At the tail of a racing drone, a video aerial has to stand up behind the battery and survive tumbles. Design what holds it.

Take the midpoint between the two rear posts, at the roof's underside, as datum; y to the tail, z up. The posts are 5 mm across, upright, at x = ±10, 18.5 mm tall from the deck to the roof, and open at the top until the roof goes on. The aerial's cap is 19 mm across and 12 mm tall. The centre of its underside belongs at y = 15.7, z = 16, and it leans back 33 degrees. Its stem is 30 mm long; the last 10 mm are 3.6 mm across, and above that it thickens. A thin coaxial lead leaves the stem's lower end; the plug on it is 2.8 mm wide and 2 mm high.

Stay under the roof where it covers you. The transmitter's rear face is at y = -9. The aerial should come out by hand for replacement. 3,000 a year.

A stiff bracket would pass each blow to the stem, so the mount is soft TPU, moulded, and holds everything by its own stretch.

Two eyes, 9 mm across, push down over the posts. Their bores taper from 4.8 to 4.6 mm, which releases them from the mould and grips the 5 mm posts. The mount is 10.5 mm high, so the eyes resist rocking, and the roof then keeps it from rising. A 4 mm web joins them.

In the middle a boss, 7 mm wide, runs from 5 mm ahead of the posts to 10 mm behind them. It carries a socket at 33 degrees. The slanted hole would need a moving core in the mould, so it is drilled afterwards. It is 3.3 mm across for the 3.6 mm stem and grips 9.3 mm of it. The hole goes right through, so the lead leaves below. Its plug goes through first: it measures 3.4 mm from corner to corner, and the bore stretches further than that for the stem. The boss is cut square to the socket at its mouth, clear of the thicker stem.

CAD program (FreeCAD, mm):

```python
"""Antenna mount. Its origin lies midway between the posts at the mount's underside, 10.5 mm below the brief's datum; z is up.
TAIL_POST, ANTENNA_AT and the heights ending in _Z are in the aircraft's own axes."""

import FreeCAD as App
import Part
from FreeCAD import Vector
from math import cos, radians, sin, sqrt, tan

PLATE_T = 2
BUTTON_H = 1.65
WASHER_T = 0.8
LONG_POST = 26
BOTTOM_Z = BUTTON_H + WASHER_T
ARM_Z = BOTTOM_Z + PLATE_T
TOP_Z = ARM_Z + LONG_POST
POST_D = 5
TAIL_POST = (10, 76.8)
ANTENNA_AT, ANTENNA_LEAN = (0, 92.5, 46.5), 33  # middle of the cap's underside
STEM_D = 3.6
STEM_CONE = 20
MOUNT_H, MOUNT_EYE_D, MOUNT_WEB, MOUNT_GRIP = 10.5, 9, 4, 0.3
BOSS_W, BOSS_FROM, BOSS_TO = 7, -5, 10


def pair(*points):
    return [(side * x, y) for x, y in points for side in (1, -1)]


STEM_AXIS = Vector(0, sin(radians(ANTENNA_LEAN)), cos(radians(ANTENNA_LEAN)))
MOUNT_AT = Vector(0, TAIL_POST[1], TOP_Z - MOUNT_H)
SOCKET_MOUTH = Vector(*ANTENNA_AT) - MOUNT_AT - STEM_AXIS * (STEM_CONE + 0.7)


def toward(centre, point, distance):
    return centre + (point - centre).normalize() * distance


def fillet_arc(centre, radius, start, end):
    return [start, toward(centre, (start + end) * 0.5, radius), end]


def plan(z, inset):
    """Outline of the mount at height z, drawn in by inset; the arcs keep their centres."""
    fillet = 0.8
    eye_r = MOUNT_EYE_D / 2 - inset
    boss_r = BOSS_W / 2 - inset
    web_y = MOUNT_WEB / 2 - inset
    fillet_r = fillet + inset

    eye = Vector(TAIL_POST[0], 0, z)
    front = Vector(0, BOSS_FROM + BOSS_W / 2, z)
    back = Vector(0, BOSS_TO - BOSS_W / 2, z)

    # fillet centres on the +x side
    y = MOUNT_WEB / 2 + fillet
    eye_x = eye.x - sqrt((MOUNT_EYE_D / 2 + fillet) ** 2 - y ** 2)
    front_x = sqrt((BOSS_W / 2 + fillet) ** 2 - (y + front.y) ** 2)
    back_x = BOSS_W / 2 + fillet
    boss_front = Vector(front_x, -y, z)
    eye_front = Vector(eye_x, -y, z)
    eye_back = Vector(eye_x, y, z)
    boss_back = Vector(back_x, y, z)

    p1 = toward(front, boss_front, boss_r)
    p2 = Vector(front_x, -web_y, z)
    p3 = Vector(eye_x, -web_y, z)
    p4 = toward(eye, eye_front, eye_r)
    p5 = toward(eye, eye_back, eye_r)
    p6 = Vector(eye_x, web_y, z)
    p7 = Vector(back_x, web_y, z)
    p8 = Vector(boss_r, y, z)
    p9 = Vector(boss_r, back.y, z)

    right = [
        fillet_arc(boss_front, fillet_r, p1, p2),
        [p2, p3],
        fillet_arc(eye_front, fillet_r, p3, p4),
        [p4, eye + Vector(eye_r, 0, 0), p5],
        fillet_arc(eye_back, fillet_r, p5, p6),
        [p6, p7],
        fillet_arc(boss_back, fillet_r, p7, p8),
        [p8, p9],
    ]
    left = [[Vector(-p.x, p.y, p.z) for p in reversed(points)] for points in reversed(right)]
    front_arc = [left[-1][-1], front - Vector(0, boss_r, 0), p1]
    back_arc = [p9, back + Vector(0, boss_r, 0), left[0][0]]

    edges = []
    for points in [front_arc] + right + [back_arc] + left:
        curve = Part.Arc(*points) if len(points) == 3 else Part.LineSegment(*points)
        edges.append(curve.toShape())
    return Part.Wire(edges)


def mount_body():
    body = Part.makeLoft([plan(0, 0), plan(MOUNT_H, MOUNT_H * tan(radians(1)))], True, True)
    return body.cut(Part.makeCylinder(50, 50, SOCKET_MOUTH, STEM_AXIS))


def sleeve_cores():
    return [Part.makeCone((POST_D - MOUNT_GRIP) / 2 + 0.05, (POST_D - MOUNT_GRIP) / 2 - 0.05, MOUNT_H, Vector(x, 0, 0)) for x, _ in pair(TAIL_POST)]


mount = mount_body()
for core in sleeve_cores():
    mount = mount.cut(core)
mount = mount.cut(Part.makeCylinder((STEM_D - MOUNT_GRIP) / 2, 60, SOCKET_MOUTH - STEM_AXIS * 30, STEM_AXIS))

result = mount
Part.show(result)
```
